Cast-resin poles of an outdoor circuit breaker are bolted to a steel roof from below. Each bolt needs a metal thread in the pole's foot.

- Bolt: M10, through an 11 mm hole in the roof. It reaches up to 20 mm into the foot.
- Pull on one thread: up to 3.5 kN. Of this, 2.36 kN come from the conductor (330 N m over 140 mm) and 1.17 kN from the contact spring (2,330 N on two bolts).
- The thread must neither pull out nor turn as the bolt is tightened.
- The foot is 55 mm high. A sealing groove begins 11 mm from the bolt's axis.
- The resin is cast round the piece hot. It shrinks, and must not crack, down to −40 °C.
- No resin may get into the thread.
- Twelve go into each breaker, so 14,400 a year.

Resin can't hold a thread that is tightened hard, so a blind brass nut is cast in. Brass is quick to turn in such numbers, doesn't rust, and follows the resin's shrinkage better than steel would.

It is 16 mm across and 34 mm long, which leaves 3 mm of resin to the sealing groove. Its open end lies flush with the foot and is wider than the 11 mm hole, so the bolt clamps brass against steel and doesn't pull the resin.

A waist of 14 mm, near the closed end, locks the nut against pulling out, and a knurl on the shank keeps it from turning. The waist is also the weakest section: 3,500 N on the 75 mm² round the thread is 47 N/mm², little for brass.

The thread is 23 mm deep, 3 mm more than the bolt needs. The end is closed against resin, and rounded to 3 mm, because a sharp edge would start a crack. The waist's two outer edges, 20 and 26 mm from the open end, would do the same if left sharp, so they are rounded to 1 mm.

CAD program (build123d, mm):

```python
"""Foot insert."""

import math
from build123d import *

PITCHES = {3: 0.5, 4: 0.7, 5: 0.8, 6: 1, 8: 1.25, 10: 1.5, 12: 1.75}
FOOT_INSERT = (16, 34)
FOOT_THREAD = (10, 23)
WAIST = (14, 8)


def corners_of(sketch, points):
    return [vertex for vertex in sketch.vertices() if any(math.dist((vertex.X, vertex.Y), point) < 0.001 for point in points)]


def outline(*corners, plane=Plane.XY):
    """A face through the corners; a third number rounds that corner."""
    with BuildSketch(plane) as sketch:
        Polygon(*[corner[:2] for corner in corners], align=None)
        for radius in sorted({corner[2] for corner in corners if len(corner) > 2}):
            fillet(corners_of(sketch, [corner[:2] for corner in corners if corner[2:] == (radius,)]), radius)
    return sketch.sketch


def profile(*corners):
    """Half a section, as (radius, z), to revolve about z."""
    return outline(*corners, plane=Plane.XZ)


def tapped(d, depth):
    """The room of a blind tapped hole down from z = 0: thread, three pitches of core hole, drill point."""
    core, floor = (d - PITCHES[d]) / 2, -depth - 3 * PITCHES[d]
    with BuildPart() as room:
        revolve(profile((0, 0), (d / 2, 0), (d / 2, -depth), (core, -depth), (core, floor), (0, floor - 0.6 * core)), Axis.Z)
    return room.part


def waisted(d, length):
    """What is cast into resin, up from z = 0: a waist against pulling, with round edges, and a round end. The shank's knurl, against turning, isn't drawn."""
    r, (near, far) = d / 2, (length - edge for edge in WAIST)
    with BuildPart() as anchor:
        revolve(profile((0, 0), (r, 0), (r, near, 1), (r - 1, near + 1), (r - 1, far - 1), (r, far, 1), (r, length, 3), (0, length)), Axis.Z)
    return anchor.part


def blind_nut(size, thread, depth):
    """A blind nut that is cast in"""
    with BuildPart() as nut:
        add(waisted(*size))
        with Locations(Rot(180, 0, 0)):
            add(tapped(thread, depth), mode=Mode.SUBTRACT)
    return nut.part


result = blind_nut(FOOT_INSERT, *FOOT_THREAD)
```
